- Stands on a shelf beside a bought screw presenter and carries the hand screws that position and grip it. One on each side of the presenter.
- Presenter: 238 long and 134 wide; its side begins 8 mm above the shelf.
- Shelf: 8 mm thick, with two M4 threads 84 apart on a line 11 mm outside the presenter's side. The shelf ends 17 mm beyond that line.
- Hand screws: two M4 × 30 wing screws, 20 mm across the wings, each with a lock nut.
- Force: about 200 N outward from each hand screw.
- The presenter is exchanged now and then and must return to its place.
- Four a machine, 240 a year.

The hand screws push the fence outward and try to tip it, so its foot matters more than its strength. It is a 14 mm thick bar, 150 mm long and 20 high, with a short leg at each end. The legs move the tipping edge from 7 to 15 mm outside the screw line and still stay on the shelf. Two pushes of 200 N at 13 mm height then load the fixing screws with 400 × 13/15 = 347 N in all, instead of 743 N.

The hand screws sit at 13 mm, so that their wings clear the shelf by 3 mm and their tips meet the presenter's side 5 mm above its lower edge. They are 66 mm apart, to keep the presenter from turning.

The fixing screws' heads are sunk 7 mm, which lets an M4 × 20 use 7 mm of the shelf's thread.

I mill the outline from 6061.

The model, in build123d:

```python
"""Fence. Two wing screws set and hold the presenter; its short legs point along -y."""

from build123d import *

FENCE_L = 150
FENCE_T = 14
FENCE_H = 20
FENCE_SCREWS = 84
JACK_PITCH = 66
JACK_Z = 13
FENCE_SINK = 7
CLEAR = {3: 3.4, 4: 4.5, 5: 5.5, 6: 6.6, 8: 9}
COUNTERBORE = {3: (6.5, 3.4), 4: (8, 4.4), 5: (9.5, 5.4), 6: (11, 6.4), 8: (14, 8.6)}
UP = (0, 0, 1)
BACK = (0, 1, 0)
HIGH = (Align.CENTER, Align.CENTER, Align.MAX)
CUT = Mode.SUBTRACT


def pair(v):
    return (-v, v)


def facing(point, way, x_dir=None):
    return Location(Plane(origin=point, x_dir=x_dir, z_dir=way))


def holes(points, way, d, depth):
    """Holes in a face that looks along way. One of a thread's own diameter is tapped."""
    with Locations(*[facing(p, way) for p in points]):
        Cylinder(d / 2, depth, align=HIGH, mode=CUT)


def counterbores(points, way, m, depth, sink=None):
    holes(points, way, CLEAR[m], depth)
    holes(points, way, COUNTERBORE[m][0], sink or COUNTERBORE[m][1])


def outline(corners):
    """A face from corners (u, v), or (u, v, radius) where they are rounded."""
    with BuildSketch() as face:
        points = [c[:2] for c in corners]
        clockwise = sum(a[0] * b[1] - a[1] * b[0] for a, b in zip(points, points[1:] + points[:1])) < 0
        Polygon(*(points[::-1] if clockwise else points), align=None)
        for u, v, *radius in corners:
            if radius:
                fillet(face.vertices().sort_by_distance((u, v, 0))[0], radius[0])
    return face.sketch


def mirrored(half):
    """The corners of a section that is symmetric about u = 0."""
    return half + [(-c[0], *c[1:]) for c in half[::-1]]


def along_z(section, zs, mode=Mode.ADD):
    extrude(Plane.XY.offset(min(zs)) * section, amount=abs(zs[1] - zs[0]), dir=UP, mode=mode)


w, t = FENCE_L / 2, FENCE_T / 2
with BuildPart() as fence:
    along_z(outline(mirrored([(w, t, 1), (w, -t - 8, 1), (w - 7, -t - 8, 1), (w - 7, -t, 4.5)])), (0, FENCE_H))
    counterbores([(x, 0, FENCE_H) for x in pair(FENCE_SCREWS / 2)], UP, 4, FENCE_H, FENCE_SINK)
    holes([(x, t, JACK_Z) for x in pair(JACK_PITCH / 2)], BACK, 4, FENCE_T)

result = fence.part
```
